Below the breaker cabinet of a 1000 kVA generator set, 16 site cables of 240 mm², four for each phase and the neutral, rise from a trench through a drilled gland plate, and they need more height to bend than the cabinet offers: the lower lug bolts are only 245 mm above the floor's top face. The part holds that plate, 230 × 386 × 3 with M5 screws at 210 × 366 and up to 18 glands M40, under an opening of 240 × 396 in the 4 mm steel floor. From the opening's middle the nearest walls are 271 away lengthwise and 264 across, the ground is 476 below the floor, each hanging metre of cable adds 34 kg of copper, and 150 are needed a year.

To gain bending height, the gland plate is sunk below the floor in a pan 120 deep. Its top face then lies 118 mm under the floor's, and the cables have 245 + 118 = 363 mm up to the lower lug bolts.

The pan is laser-cut from 3 mm S235, folded on four sides, welded under the floor and painted. Inside it measures 244 × 400, so its walls stand 2 mm back from the opening's edges. The gland plate goes in from above with 5 mm to spare on each side.

The bottom has one window of 190 × 346. Three rows of six glands get 63 × 57 mm each. All phases and the neutral pass through the same window, so their currents cancel and don't heat the steel round it.

The M5 threads are tapped in the pan's rim round the window, so the plate is screwed down from the cabinet and no one has to hold nuts from below.

The model, in CadQuery:

```python
"""Cable well. It hangs under the rear floor; the gland plate lies in it.

The origin is under the opening's middle, x runs lengthwise, and z = 0 is the pan's underside, 124 below the floor's top face.
"""

import cadquery as cq

CABLE_WELL, CABLE_WELL_T = (250, 406, 120), 3  # it sinks the gland plate under the breaker cabinet
GLAND_PLATE_SCREWS = (210, 366)
GLAND_WINDOW = (190, 346)


def channel(width, length, depth, t):
    """A sheet on z = 0, bent up at its left and right; the inside radius of the bends is t."""
    outer = (
        cq.Workplane("XY")
        .box(width, length, depth, centered=(True, True, False))
        .edges("|Y and <Z")
        .fillet(2 * t)
    )
    inner = (
        cq.Workplane("XY", origin=(0, 0, t))
        .box(width - 2 * t, length, depth - t, centered=(True, True, False))
        .edges("|Y and <Z")
        .fillet(t)
    )
    return outer.cut(inner)


def pan(length, width, depth, t):
    """A sheet on z = 0 with flanges folded up at its left, right, bottom and top, relieved at the corners."""
    relief = 4 * t
    sides = channel(length, width - relief, depth, t)
    ends = channel(width, length - relief, depth, t).rotate((0, 0, 0), (0, 0, 1), 90)
    return sides.union(ends)


length, width, depth = CABLE_WELL
window = (
    cq.Workplane("XY")
    .box(*GLAND_WINDOW, CABLE_WELL_T, centered=(True, True, False))
    .edges("|Z")
    .fillet(15)
)
screws = (
    cq.Workplane("XY")
    .rarray(*GLAND_PLATE_SCREWS, 2, 2)
    .circle(5 / 2)
    .extrude(CABLE_WELL_T)
)

result = pan(length, width, depth, CABLE_WELL_T).cut(window).cut(screws)
```
